Formed ABS covers, 3 mm thick, must be screwed to flat metal liners although they have no flange to take a screw. A small anchor glued inside the cover's wall solves that; ten go into each robot, 400 a year. The liner is 1.5 thick and lies flat on the anchor. Measured from the wall's inner face, the 3.9 x 16 thread-forming screw enters square to the liner, 7 away. The wall leans over the anchor by 5.1 degrees from square. A belt runs 15 from the wall, so the anchor must stay within 14. If someone tugs at the cover, one anchor may have to hold 100 N.

Glue is the weak link, so the anchor is made of ABS like the cover, and one adhesive suits both faces. It is printed nearly solid, because a thread-forming screw needs material to bite into. At 400 a year, small pieces printed by the plateful need no mould.

The block is 30 long, 12 high and 12 wide. The glued face is about 330 mm², so 100 N shears it with 0.3 MPa on average. The screw pulls about 6.5 off that face, though, and 650 N mm on a section modulus of 30 x 11² / 6 = 605 mm³ add up to 1.1 MPa of tension at the edge away from the liner. That edge governs; an adhesive that holds 5 MPa on ABS carries it with room to spare. That face leans by the wall's 5.1 degrees, which keeps the glue line even while the screw face lies flat on the liner.

The 3.1 pilot hole goes right through the 12 height, so the 16 mm screw cannot bottom. It leaves 5 from the hole's centre to the free side, and the block ends 3 short of the belt.

CAD program (build123d, mm):

```python
"""Edge block."""

from build123d import *

THIN = 1.52
PILOT = 3.1  # for 3.9 thread-forming screws
X, Y, Z = Vector(1, 0, 0), Vector(0, 1, 0), Vector(0, 0, 1)
LINER_X = 246
ARCH_X = 298
RIM_X = LINER_X + THIN
ARCH_LEAN = 4.5
BLOCK_HOLE = 7


def outline(*corners):
    """A closed outline through (u, v) or (u, v, corner radius)."""
    points = [c[:2] for c in corners]
    turn = sum(a[0] * b[1] - a[1] * b[0] for a, b in zip(points, points[1:] + points[:1]))
    with BuildSketch() as shape:
        Polygon(*(points if turn > 0 else points[::-1]), align=None)
        for u, v, radius in (c for c in corners if len(c) > 2):
            fillet(shape.vertices().sort_by_distance((u, v, 0))[0], radius)
    return shape.sketch


def prism(sketch, axis, start, end):
    """The sketch drawn out along X (sketch in y, z), Y (x, z) or Z (x, y)."""
    plane = Plane.YZ.offset(start) if axis == X else Plane.XZ.offset(-start) if axis == Y else Plane.XY.offset(start)
    with BuildPart() as solid:
        extrude(plane * sketch, amount=end - start, dir=axis)
    return solid.part


def boss(d, length, axis, *points, mode=Mode.ADD):
    """Adds a cylinder from each point along axis to the part being built."""
    add([Solid.make_cylinder(d / 2, length, Plane(origin=p, z_dir=axis)) for p in points], mode=mode)


def drill(d, depth, axis, *points):
    boss(d, depth, axis, *points, mode=Mode.SUBTRACT)


lean = ARCH_LEAN
hole = BLOCK_HOLE

slope = lean / (ARCH_X - RIM_X)
with BuildPart() as part:
    add(prism(outline((slope, 0), (hole + 5, 0), (hole + 5, 12), (12 * slope, 12), (slope, 1)), Y, -15, 15))
    drill(PILOT, 12, Z, (hole, 0, 0))

result = part.part
```
